Load-bearing wall beside two stacked robot compartments; the door drives sit on its outside. Datum: inner face, mid-height, drive axle; u outward, y rearward, z up; mm.

- Floor and roof at z ±269: M4 at u 11, y −80, 50, 190.
- Back plate at y 214: M4 at u 11, z ±60, ±215.
- Shelf, its flanges inside the walls and fitted with their own nuts: M4 at z −11, y −80, 45, 196; brings 75 N.
- Per compartment, mirrored about z 0, as (y, |z|):
 - rail M3 (19.5, 69.5, 144.5, 194.5; 135)
 - motor M4 (−11, 23; 101), thrust 26 N
 - latch M3 (4.8, 40.8; 186)
 - sensors M3 (−23, 187; 106), (−84; 135)
 - buffers M3 (−34.7, 198.7; 146.5)
 - panel pillars M4 (70, 146; 191)
 - light beam (−98; 135)
- Circuit board standoffs: y 72, 172, z ±33. Cable ties.
- Compartment lining 2.5 inside.
- Front edge y −104.
- 4,000 a year, left and right.

Almost every feature here is a hole in a flat face, which suits laser-cut sheet: 2 mm DC01, bent on three edges and zinc-plated.

The flanges at floor, roof and rear all turn outward. The compartment side stays flat for the lining, and the screws at u 11 fall within flanges that reach to u 18. Pressed-in nuts take all the screws but the shelf's, which pass through plain holes into the shelf's own nuts. The heads of the wall's nuts stand no more than 2 mm inward, inside the 2.5 mm that the lining leaves.

Since the door hardware is mirrored about mid-height, I mirror the rest as well, including a second row of shelf holes at z +11. One piece then serves both sides, the left one turned over.

The loads are small for a steel wall of this size, so six windows of 110 × 44 mm go where no hardware sits. They save about 0.44 kg a wall. Pairs of small holes hold the cable ties, and 5.5 mm holes pass the light beams.

The part in CadQuery (millimetres):

```python
"""Side wall. The same on both sides: the left one is turned over.

The part lies flat with its origin at the brief's datum: its x is the brief's y, its y the brief's z, and its z the brief's u.
The constants and screw places count from the robot's middle and from the ground.
"""

import math
import cadquery as cq

SIDE_SCREW_Z = 521
MID_Z = 712  # seam between the bays
BAY_H = 268
BAY_FRONT = -104
BAY_BEAM_Y, BAY_BEAM_D = BAY_FRONT + 6, 5.5  # level light beam in each bay's mouth, ahead of goods 300 deep, and its holes
DOOR_TRAVEL = 180
MOTOR_Y = 6
MOTOR_UP = 52
CARRIER_HALF = 30
CARRIER_REAR = 18
BLOCK_Y = -8
BLOCK_L = 45.4
BLOCK_W = 27
BLOCK_SENSED = 15  # from the block's middle to an end sensor: on the steel body, 32.4 long between the plastic end caps
RAIL_Y = 82
SHEET = 2
WALL_X, WALL_REAR, WALL_SCREW_X = 143, 214, 154
WALL_WINDOW, WALL_WINDOWS = (110, 44), ((-20, 480), (120, 480), (100, 634))  # they save weight: size; y and z in the lower bay
DOOR_BOARD = (110, 76)
CLEAR = {3: 3.4, 4: 4.5, 5: 5.5, 6: 6.6, 8: 9}
STANDOFF_D = 4.2
CLINCH = {3: 4.2, 4: 5.4, 5: 6.4, 6: 8.7}  # holes for self-clinching nuts
HALF_H = SHEET / 2 + BAY_H
FLOOR_TOP = MID_Z - HALF_H
BAY_Z = FLOOR_TOP + BAY_H / 2


def both_bays(spots):
    """Places on the sheet, in both bays, from y and z in the lower bay."""
    return [(y, s * (z - MID_Z)) for y, z in spots for s in (1, -1)]


def holes(spots, d):
    """Holes through the sheet, in both bays."""
    return cq.Workplane("XY").pushPoints(both_bays(spots)).circle(d / 2).extrude(SHEET)


def flange(x, y, toward, width, length, t):
    """A bend of inner radius t with a plain flange behind it."""
    c = math.sqrt(0.5)
    return (
        cq.Workplane("XZ")
        .moveTo(0, 0)
        .threePointArc((2 * t * c, 2 * t * (1 - c)), (2 * t, 2 * t))
        .lineTo(2 * t, 2 * t + length)
        .lineTo(t, 2 * t + length)
        .lineTo(t, 2 * t)
        .threePointArc((t * c, 2 * t - t * c), (0, t))
        .close()
        .extrude(width / 2, both=True)
        .rotate((0, 0, 0), (0, 0, 1), toward)
        .translate((x, y, 0))
    )


door_stops = [(y, BAY_Z - 11.5) for y in (BLOCK_Y - BLOCK_L / 2 - 4, BLOCK_Y + DOOR_TRAVEL + BLOCK_L / 2 + 4)]
wall_ties = [(25, 684 - 5), (25, 684 + 5), *[(-51 + y, z) for z in (655, 540) for y in (-5, 5)]]
shelf_screws = [(y, MID_Z - 11) for y in (-80, 45, 196)]
rail_screws = [(RAIL_Y + y, BAY_Z) for y in (-62.5, -12.5, 62.5, 112.5)]
bracket_screws = [(MOTOR_Y + y, BAY_Z + MOTOR_UP - 18) for y in (-17, 17)]
latch_screws = [(CARRIER_REAR + 4.8 + y, BAY_Z - CARRIER_HALF - 21) for y in (-18, 18)]
sensor_screws = [
    *[(y, BAY_Z + BLOCK_W / 2 + 1.5 + 14) for y in (BLOCK_Y - BLOCK_SENSED, BLOCK_Y + DOOR_TRAVEL + BLOCK_SENSED)],  # each switches 1 to 2 mm before its end
    (BAY_BEAM_Y + 14, BAY_Z),
]
side_pillars = [(y, SIDE_SCREW_Z) for y in (70, 146)]
door_board_holes = [(122 + y, MID_Z - (DOOR_BOARD[1] - 10) / 2) for y in (-(DOOR_BOARD[0] - 10) / 2, (DOOR_BOARD[0] - 10) / 2)]

rear, high = WALL_REAR - 2 * SHEET, HALF_H - 2 * SHEET
screw_up = WALL_SCREW_X - WALL_X

wall = cq.Workplane("XY").box(rear - BAY_FRONT, 2 * high, SHEET, centered=(False, True, False)).translate((BAY_FRONT, 0, 0))
for s in (1, -1):
    wall = wall.union(flange((BAY_FRONT + rear - 6) / 2, s * high, s * 90, rear - 6 - BAY_FRONT, 14, SHEET))
wall = wall.union(flange(rear, 0, 0, 2 * high - 12, 14, SHEET))

# screws in the flanges
wall_screws = cq.Workplane("XZ").pushPoints([(y, screw_up) for y in (-80, 50, 190)]).circle(CLINCH[4] / 2).extrude(HALF_H + 1, both=True)
back_screws = (
    cq.Workplane("YZ", origin=(rear, 0, 0))
    .pushPoints([(z, screw_up) for z in (-215, -60, 60, 215)])
    .circle(CLINCH[4] / 2)
    .extrude(2 * SHEET + 1)
)
wall = wall.cut(wall_screws).cut(back_screws)

wall = wall.cut(holes(bracket_screws + side_pillars, CLINCH[4]))
wall = wall.cut(holes(rail_screws + latch_screws + sensor_screws + door_stops, CLINCH[3]))
wall = wall.cut(holes(shelf_screws, CLEAR[4]))
wall = wall.cut(holes(door_board_holes, STANDOFF_D))
wall = wall.cut(holes([(BAY_BEAM_Y, BAY_Z)], BAY_BEAM_D))
wall = wall.cut(holes(wall_ties, CLEAR[4]))

windows = cq.Workplane("XY").pushPoints(both_bays(WALL_WINDOWS)).rect(*WALL_WINDOW).extrude(SHEET).edges("|Z").fillet(12)
result = wall.cut(windows)
```
